Body of a three-jaw pneumatic gripper, at most 75 mm across. Heights count from the finger faces.

- Jaws at 90, 210 and 330°, moving 2.6 mm radially out to 32.8 mm. Section 6.9 mm wide, up to height 9.7, with three 15° ribs a side at 3.9, 6.2 and 8.5, 10.0 mm over the tips. Finger moment 12 Nm.
- Drive ring, 16 mm across, three 5 mm arms to radius 19, moving between heights 2.2 and 11.5.
- Its 17.4 mm hub passes a sealed wall to a 35.9 mm piston, which stops forward at height 16.7.
- Six springs, 5.9 x 19.8 mm, at radius 14.2, 19.5° beside each mounting screw, reach the piston at 22.6.
- A lid closes the cylinder at height 32. Its 35.9 mm spigot reaches down to 27.7; six M2.5 screws, every 60° from 0°, and a 2.5 mm dowel at 82° hold it, all at radius 21.4.
- Air at 6.5 bar: M5 fittings at 255 and 285°, joined to rear passages at radius 21.
- M3 mounting screws at radius 22, at 30, 150 and 270°.
- Front cover, 28.4 mm across and 1.5 mm thick, seated at height 2 on three M2 screws at radius 10, in line with the mounting screws. Holes for 3 mm pressure pieces at radius 16.3, on the same lines.
- Two switches in 4 mm C-slots at radius 22, at 46 and 134°.
- M3 purge port at 90°, height 14, leading to the drive ring.

1,200 a year.

Jaw guides, hub wall and cylinder must line up, so one piece of 7075-T6 holds them all. It is turned from bar, milled from both ends and hard anodised, which gives the jaws a hard running face.

The guide head is 65 mm across, so the ribs are supported almost to the jaws' ends. The grooves leave 0.04 mm of play at tips and flanks, so that all three ribs share the 12 Nm. They open into the centre, where the sizing broach runs out.

The bore is 36 mm and its floor at 16.7 mm is the piston's stop. The hub wall has a groove for an X-ring. Spring pockets go down to 2.8 mm, between the guides, which gives the springs their length without a taller body; about 1.1 mm of wall remains beside the grooves.

Behind the head a 49.5 mm barrel leaves 6.75 mm round the bore for lid threads and 2 mm air drillings. The mounting screws sit in 6 mm recesses, open to flats between the jaws.

The part in CadQuery (millimetres):

```python
"""Housing."""

from math import asin, cos, degrees, radians, sin, tan
import cadquery as cq

JAW_ANGLES = (90, 210, 330)
FLAT_ANGLES = tuple((a + 180) % 360 for a in JAW_ANGLES)
PORT_SIDE = FLAT_ANGLES[0]
FAR_SIDE = JAW_ANGLES[0]
WIDE_EDGE = 0.5
EDGE = 0.3
SMALL_EDGE = 0.2
BODY_D = 65
BARREL_D = 49.5
FACE_Z = 1
STEP_Z = 11
SHOULDER_Z = 20
REAR_Z = 32
UPPER_FLAT = 27
LOWER_FLAT = 23.7
FLAT_CORNER_R = 1.5
STEP_ROOT_R = 0.2
BEVEL_H = 2.3
BEVEL_ANGLE = 41
BEVEL_END_R = 0.8
MOUNT_R = 22
MOUNT_D = 3.4  # ISO 273 clearance for the M3 mounting screws
MOUNT_RECESS_W = 6
PIN_R = 16.3
PIN_D = 3
PIN_DEPTH = 8
WINDOW_W = 1.6
WINDOW_L = 3.8
WINDOW_Z = 4
LABEL_AT = (13.1, -18.4)
LABEL_L = 9.2
LABEL_W = 3.3
LABEL_DEPTH = 0.2
SLOT_W = 7.1
SLOT_FLOOR_Z = 9.8
GUIDE_START_R = 6
RIB_COUNT = 3
RIB_PITCH = 2.3
RIB_FIRST_Z = 3.9
RIB_ZS = tuple(RIB_FIRST_Z + i * RIB_PITCH for i in range(RIB_COUNT))
RIB_H = 1.5
FLANK_ANGLE = 15
GROOVE_MOUTH = 1.5
GUIDE_PLAY = 0.04  # alike at the tips and all twelve flanks of a jaw, which are ground on the jaw, so that all ribs bear; the coats take up 0.016
CORE_PLAY = 0.1  # beside and under the jaw's core
RIB_ROOT_R = 0.5  # at the front ribs, which take the fingers' moment; the slot's lips are relieved for it
POCKET_D = 16.4
POCKET_STEP_Z = 6.5
HOOK_POCKET_W = 6
HOOK_POCKET_Z = 11.8
HUB_D = 17.5
HUB_SEAL_Z = 14.2
BORE_D = 36
FLOOR_Z = 16.7
LEAD_L = 1.3  # lead-in for seals, 19 degrees; its mouth clears the fitted ring by 0.1 a side or more
LEAD_W = 0.45
X_GROOVE_W = 2.2
HUB_GROOVE_D = 20.55  # for AS568-017
PORT_SPREAD = 15
PORT_A = PORT_SIDE + PORT_SPREAD
PORT_B = PORT_SIDE - PORT_SPREAD
PORT_Z = 26.1
PORT_THREAD = 5
PORT_SPOT_D = 9.2
PORT_SPOT_R = 24.4
PORT_TAP_DEPTH = 4.5  # for M5 fittings with studs up to 4 mm on their sealing ring
PORT_DEPTH = 5.7
AIR_D = 2
AIR_R = 21
INLET_D = 1.6  # joins port A to the cylinder, behind the piston seal's track
INLET_Z = 27.3
DIMPLE_D = 8  # a ball sinks the inlet's mouth deeper than the seal's squeeze, so that the seal passes without meeting its edge
DIMPLE_DEPTH = 0.35
DIMPLE_R = (BORE_D - DIMPLE_D) / 2 + DIMPLE_DEPTH
SCALLOP_D = 10  # joins drilling B to the spring chamber
SCALLOP_W = 1.5
SCALLOP_R = 16.4
PURGE_THREAD = 3
PURGE_Z = 14
PURGE_TAP_DEPTH = 5
PURGE_END_R = 15
PURGE_LINK_R = 16.5
SWITCH_FLATS = FLAT_ANGLES[1:]
SWITCH_ANGLES = tuple(a + side * 16 for a, side in zip(SWITCH_FLATS, (1, -1)))
SWITCH_R = 22
SWITCH_D = 4.2
SWITCH_MOUTH = 3
SWITCH_END_Z = 4
SPRING_R = 14.2
SPRING_ANGLES = tuple(a + side * 19.5 for a in FLAT_ANGLES for side in (-1, 1))
SPRING_POCKET_D = 6.2
SPRING_FLOOR_Z = 2.8
PASSAGE_D = 6.1  # core of an M7 thread, for the tap drill table only; the housing has none
LID_T = 4
TOP_Z = REAR_Z + LID_T
LID_HOLE_R = 21.4
LID_SCREW_ANGLES = tuple(range(0, 360, 60))
LID_SCREW = 2.5
LID_TAP_DEPTH = 6.3
LID_DRILL_DEPTH = 7.7
DOWEL_ANGLE = FAR_SIDE - 8  # off every hole pattern: a lid that is turned by one or more screws stands on the dowel
DOWEL_D = 2.5  # ISO 2338 m6, captive between two blind holes
DOWEL_L = 6
DOWEL_PROUD = 2
DOWEL_ROOM = 0.7
DOWEL_PRESS = 0.01  # P7 in the housing
COVER_Z = 0.5
COVER_T = 1.5
COVER_SEAT_Z = COVER_Z + COVER_T
COVER_SEAT_D = 28.8
COVER_SCREW_R = 10
COVER_SCREW = 2
COVER_TAP_DEPTH = 3.3
COVER_DRILL_DEPTH = 4.2
WEDGE_D = 38
JAW_W = SLOT_W - 2 * CORE_PLAY
JAW_H = SLOT_FLOOR_Z - CORE_PLAY
PLUG_H = 2.1
TAP_DRILL = {2: 1.6, 2.5: 2.05, 3: 2.5, 5: 4.2, 7: PASSAGE_D}


def polar(r, angle, z=0):
    return (r * cos(radians(angle)), r * sin(radians(angle)), z)


def facing_front(r, angles, z):
    """Places on a circle, for holes that are drilled from the front."""
    return [cq.Plane(polar(r, a, z), (1, 0, 0), (0, 0, -1)) for a in angles]


def facing_rear(r, angles, z):
    """Places on a circle, for holes that are drilled from the rear."""
    return [cq.Plane(polar(r, a, z), (1, 0, 0), (0, 0, 1)) for a in angles]


def facing_out(r, angle, z):
    """A plane whose normal points radially outward and whose y points to the rear."""
    return cq.Plane(polar(r, angle, z), polar(1, angle + 90), polar(1, angle))


def placed(tool, planes):
    """Copies of a tool, one on each plane."""
    copies = [tool.val().moved(cq.Location(plane)) for plane in planes]
    return cq.Workplane(obj=cq.Compound.makeCompound(copies))


def around(tool, angles):
    """Copies of a tool that stands on +X, turned about Z to each angle."""
    copies = [tool.rotate((0, 0, 0), (0, 0, 1), a).val() for a in angles]
    return cq.Workplane(obj=cq.Compound.makeCompound(copies))


def groove_half(y):
    """Half the height of a guide groove, at y from the middle of the slot."""
    return GROOVE_MOUTH / 2 - (y - SLOT_W / 2) * tan(radians(FLANK_ANGLE))


def guide_outline(front_z, jaw=False):
    """Section (y, z) of the toothed slot, or of the jaw that runs in it."""
    root = JAW_W / 2 if jaw else SLOT_W / 2
    tip = SLOT_W / 2 + RIB_H - jaw * GUIDE_PLAY
    half = [(root, front_z)]
    for z in RIB_ZS:
        for y, way in ((root, -1), (tip, -1), (tip, 1), (root, 1)):
            half.append((y, z + way * (groove_half(y) - jaw * GUIDE_PLAY)))
    half.append((root, JAW_H if jaw else SLOT_FLOOR_Z))
    if not jaw:
        relief = RIB_ROOT_R / 2
        half[1:2] = [(root, RIB_FIRST_Z - groove_half(root) - relief), (root + relief, RIB_FIRST_Z - groove_half(root + relief))]
    return half + [(-y, z) for y, z in reversed(half)]


def groove(surface_r, floor_r, z, width):
    """Four corners of a seal groove in a turned outline, from front to rear."""
    return [(surface_r, z - width / 2), (floor_r, z - width / 2), (floor_r, z + width / 2), (surface_r, z + width / 2)]


def turned(outline):
    """An outline (r, z) revolved about Z."""
    return cq.Workplane("XZ").polyline(outline).close().revolve(360, (0, 0, 0), (0, 1, 0))


def drilled(d, depth, mouth=0):
    """A blind hole below z = 0, with a 140 degree point and a chamfered mouth."""
    top = [(d / 2, -mouth), (d / 2 + mouth, 0)] if mouth else [(d / 2, 0)]
    return turned([(0, 0), (0, -depth - d / 2 * tan(radians(20))), (d / 2, -depth), *top])


def flat_pocket(d, depth, mouth):
    """A round, flat-bottomed pocket below z = 0, with a chamfered mouth."""
    return turned([(0, 0), (0, -depth), (d / 2, -depth), (d / 2, -mouth), (d / 2 + mouth, 0)])


def tapped(size, tap_depth, drill_depth):
    """A blind tapped hole below z = 0."""
    thread = cq.Workplane("XY").circle(size / 2).extrude(-tap_depth)
    return drilled(TAP_DRILL[size], drill_depth).union(thread)


def head(flat, height):
    """The guide head: a cylinder with three flats, their corners rounded."""
    beyond = cq.Workplane("XY").box(BODY_D, BODY_D, height, centered=(False, True, False)).translate((flat, 0, 0))
    return (
        cq.Workplane("XY")
        .circle(BODY_D / 2)
        .extrude(height)
        .cut(around(beyond, FLAT_ANGLES))
        .edges("|Z")
        .fillet(FLAT_CORNER_R)
    )


def edge_break(r, z, width, height, length):
    """A prism that bevels the straight edge at radius r on +X; height is negative on a rear edge."""
    return (
        cq.Workplane("XZ")
        .polyline([(r - 2 * width, z - height), (r + width, z - height), (r + width, z + 2 * height)])
        .close()
        .extrude(length / 2, both=True)
    )


def step_cut(flat, top):
    """What is milled away outside the head, from the front up to a floor with rounded roots."""
    return (
        cq.Workplane("XY")
        .circle(BODY_D)
        .extrude(top)
        .cut(head(flat, top))
        .faces(">Z")
        .edges()
        .fillet(STEP_ROOT_R)
    )


def guide_mouth():
    """The lead-in round the mouth of the guide on +X; each half stands on a chord of the rim."""
    lean = asin((SLOT_W / 2 + RIB_H) / BODY_D)
    chord_r = BODY_D / 2 * cos(lean) - SMALL_EDGE
    half = [(0, 0), *[(y, z) for y, z in guide_outline(0) if y > 0], (0, SLOT_FLOOR_Z)]
    inner = cq.Wire.makePolygon([cq.Vector(y / cos(lean) - chord_r * tan(lean), z, 0) for y, z in half], close=True)
    outer = inner.offset2D(2 * SMALL_EDGE, "intersection")[0].translate(cq.Vector(0, 0, 2 * SMALL_EDGE))
    flare = cq.Workplane(obj=cq.Solid.makeLoft([inner, outer]))
    return placed(flare, [facing_out(chord_r, degrees(lean), 0)]).mirror("XZ", union=True)


def switch_slots():
    """The two C-slots through housing and lid; their mouths open square to the flats."""
    slots = []
    for angle, flat in zip(SWITCH_ANGLES, SWITCH_FLATS):
        end = polar(SWITCH_R, angle, SWITCH_END_Z)
        opening = (
            cq.Workplane(cq.Plane(end, (0, 0, 1), polar(1, flat)))
            .center(TOP_Z / 2, 0)
            .slot2D(TOP_Z, SWITCH_MOUTH)
            .extrude(BODY_D / 2 - SWITCH_R)
        )
        slots.append(cq.Workplane("XY", origin=end).circle(SWITCH_D / 2).extrude(TOP_Z).union(opening).val())
    return cq.Workplane(obj=cq.Compound.makeCompound(slots))


body, barrel, bore, hub, pocket, seat = (size / 2 for size in (BODY_D, BARREL_D, BORE_D, HUB_D, POCKET_D, COVER_SEAT_D))

# Turned blank: cover seat, wedge pocket, hub bore with its seal groove, cylinder
housing = turned([
    (seat, COVER_SEAT_Z), (pocket + EDGE, COVER_SEAT_Z), (pocket, COVER_SEAT_Z + EDGE), (pocket, POCKET_STEP_Z), (hub, POCKET_STEP_Z),
    *groove(hub, HUB_GROOVE_D / 2, HUB_SEAL_Z, X_GROOVE_W),
    (hub, FLOOR_Z - EDGE), (hub + EDGE, FLOOR_Z), (bore, FLOOR_Z), (bore, REAR_Z - LEAD_L), (bore + LEAD_W, REAR_Z),
    (barrel - SMALL_EDGE, REAR_Z), (barrel, REAR_Z - SMALL_EDGE), (barrel, SHOULDER_Z),
    (body - EDGE, SHOULDER_Z), (body, SHOULDER_Z - EDGE), (body, FACE_Z + WIDE_EDGE), (body - WIDE_EDGE, FACE_Z),
    (seat + SMALL_EDGE, FACE_Z), (seat, FACE_Z + SMALL_EDGE)])

# Stepped flats with their bevels
for flat, top in ((UPPER_FLAT, TOP_Z), (LOWER_FLAT, STEP_Z)):
    housing = housing.cut(step_cut(flat, top))
bevel = edge_break(LOWER_FLAT, FACE_Z, BEVEL_H * tan(radians(BEVEL_ANGLE)), BEVEL_H, BODY_D)
housing = housing.cut(around(bevel, FLAT_ANGLES))
housing = housing.edges("%ELLIPSE").filter(lambda e: e.Center().z < FACE_Z + BEVEL_H).fillet(BEVEL_END_R)
housing = housing.cut(around(edge_break(UPPER_FLAT, STEP_Z, EDGE, EDGE, BODY_D), FLAT_ANGLES))
housing = housing.cut(around(edge_break(UPPER_FLAT, SHOULDER_Z, EDGE, -EDGE, BODY_D), FLAT_ANGLES))

# Toothed guides with chamfered mouths, and room for the hooks under them
mouth = SLOT_W / 2
for angle in JAW_ANGLES:
    guide = cq.Workplane(facing_out(GUIDE_START_R, angle, 0))
    housing = housing.cut(guide.polyline(guide_outline(0)).close().extrude(body))
    lips = [(-mouth - 2 * EDGE, FACE_Z - EDGE), (mouth + 2 * EDGE, FACE_Z - EDGE),
            (mouth, FACE_Z + EDGE), (-mouth, FACE_Z + EDGE)]
    housing = housing.cut(cq.Workplane(facing_out(GUIDE_START_R, angle, 0)).polyline(lips).close().extrude(body))
housing = housing.cut(around(guide_mouth(), JAW_ANGLES))
hook_pocket = cq.Workplane("XY").center(WEDGE_D / 4, 0).slot2D(WEDGE_D / 2 + HOOK_POCKET_W, HOOK_POCKET_W).extrude(HOOK_POCKET_Z)
for angle in JAW_ANGLES:
    housing = housing.cut(hook_pocket.rotate((0, 0, 0), (0, 0, 1), angle))

# Mounting holes in open recesses
recess = (
    cq.Workplane("XY")
    .center(MOUNT_R + MOUNT_RECESS_W / 2, 0)
    .slot2D(2 * MOUNT_RECESS_W, MOUNT_RECESS_W)
    .extrude(STEP_Z)
)
recess_r = MOUNT_RECESS_W / 2
recess_edges = (
    cq.Workplane("XY")
    .polyline([
        (LOWER_FLAT - SMALL_EDGE, -recess_r), (LOWER_FLAT + SMALL_EDGE, -recess_r - 2 * SMALL_EDGE),
        (LOWER_FLAT + SMALL_EDGE, recess_r + 2 * SMALL_EDGE), (LOWER_FLAT - SMALL_EDGE, recess_r)])
    .close()
    .extrude(STEP_Z)
)
housing = housing.cut(around(recess, FLAT_ANGLES)).cut(around(recess_edges, FLAT_ANGLES))
sink_r = recess_r + SMALL_EDGE
housing = housing.cut(placed(turned([(0, 0), (0, -sink_r), (sink_r, 0)]), facing_front(MOUNT_R, FLAT_ANGLES, FACE_Z)))
housing = housing.cut(placed(drilled(MOUNT_D, REAR_Z, SMALL_EDGE), facing_front(MOUNT_R, FLAT_ANGLES, STEP_Z)))

# Front face: pressure-piece holes and their windows, cover threads, label seat
housing = housing.cut(placed(drilled(PIN_D, PIN_DEPTH, SMALL_EDGE / 2), facing_front(PIN_R, FLAT_ANGLES, FACE_Z)))
for angle in FLAT_ANGLES:
    window = cq.Workplane(facing_out(PIN_R, angle, WINDOW_Z)).slot2D(WINDOW_L, WINDOW_W, 90).extrude(MOUNT_R - PIN_R)
    rise = WINDOW_W / 2
    window_mouth = (
        cq.Workplane(facing_out(MOUNT_R - MOUNT_RECESS_W / 2 - SMALL_EDGE, angle, WINDOW_Z))
        .slot2D(WINDOW_L, WINDOW_W, 90)
        .workplane(offset=rise)
        .slot2D(WINDOW_L + 2 * rise, WINDOW_W + 2 * rise, 90)
        .loft()
    )
    housing = housing.cut(window).cut(window_mouth)
housing = housing.cut(placed(
    tapped(COVER_SCREW, COVER_TAP_DEPTH, COVER_DRILL_DEPTH), facing_front(COVER_SCREW_R, FLAT_ANGLES, COVER_SEAT_Z)))
housing = housing.cut(cq.Workplane("XY", origin=(*LABEL_AT, FACE_Z)).slot2D(LABEL_L, LABEL_W).extrude(LABEL_DEPTH))

# Rear: spring pockets, lid threads, dowel hole, switch slots
housing = housing.cut(placed(
    flat_pocket(SPRING_POCKET_D, FLOOR_Z - SPRING_FLOOR_Z, EDGE), facing_rear(SPRING_R, SPRING_ANGLES, FLOOR_Z)))
housing = housing.cut(placed(
    tapped(LID_SCREW, LID_TAP_DEPTH, LID_DRILL_DEPTH), facing_rear(LID_HOLE_R, LID_SCREW_ANGLES, REAR_Z)))
housing = housing.cut(placed(
    drilled(DOWEL_D - DOWEL_PRESS, DOWEL_L - DOWEL_PROUD + DOWEL_ROOM, EDGE), facing_rear(LID_HOLE_R, [DOWEL_ANGLE], REAR_Z)))
housing = housing.cut(switch_slots())

# Side ports; A opens behind the piston, B runs on to the spring chamber
for angle, end_z in ((PORT_A, PORT_Z), (PORT_B, FLOOR_Z)):
    spot = facing_out(PORT_SPOT_R, angle, PORT_Z)
    housing = housing.cut(cq.Workplane(spot).circle(PORT_SPOT_D / 2).extrude(PLUG_H))
    housing = housing.cut(cq.Workplane(spot).circle(PORT_THREAD / 2).extrude(-PORT_TAP_DEPTH))
    housing = housing.cut(cq.Workplane(spot).circle(TAP_DRILL[PORT_THREAD] / 2).extrude(-PORT_DEPTH))
    housing = housing.cut(placed(drilled(AIR_D, REAR_Z - end_z), facing_rear(AIR_R, [angle], REAR_Z)))
housing = housing.cut(
    cq.Workplane(facing_out(PORT_SPOT_R, PORT_A, INLET_Z)).circle(INLET_D / 2).extrude(-(PORT_SPOT_R - SCALLOP_R)))
housing = housing.cut(cq.Workplane("XY", origin=polar(DIMPLE_R, PORT_A, INLET_Z)).sphere(DIMPLE_D / 2))
housing = housing.cut(cq.Workplane("XY", origin=polar(SCALLOP_R, PORT_B, FLOOR_Z)).circle(SCALLOP_D / 2).extrude(SCALLOP_W))

# Purge port into the wedge pocket
housing = housing.cut(placed(
    tapped(PURGE_THREAD, PURGE_TAP_DEPTH, body - PURGE_END_R), [facing_out(body, FAR_SIDE, PURGE_Z)]))
housing = housing.cut(placed(
    drilled(AIR_D, PURGE_Z - HOOK_POCKET_Z), facing_front(PURGE_LINK_R, [FAR_SIDE], HOOK_POCKET_Z)))

result = housing
```
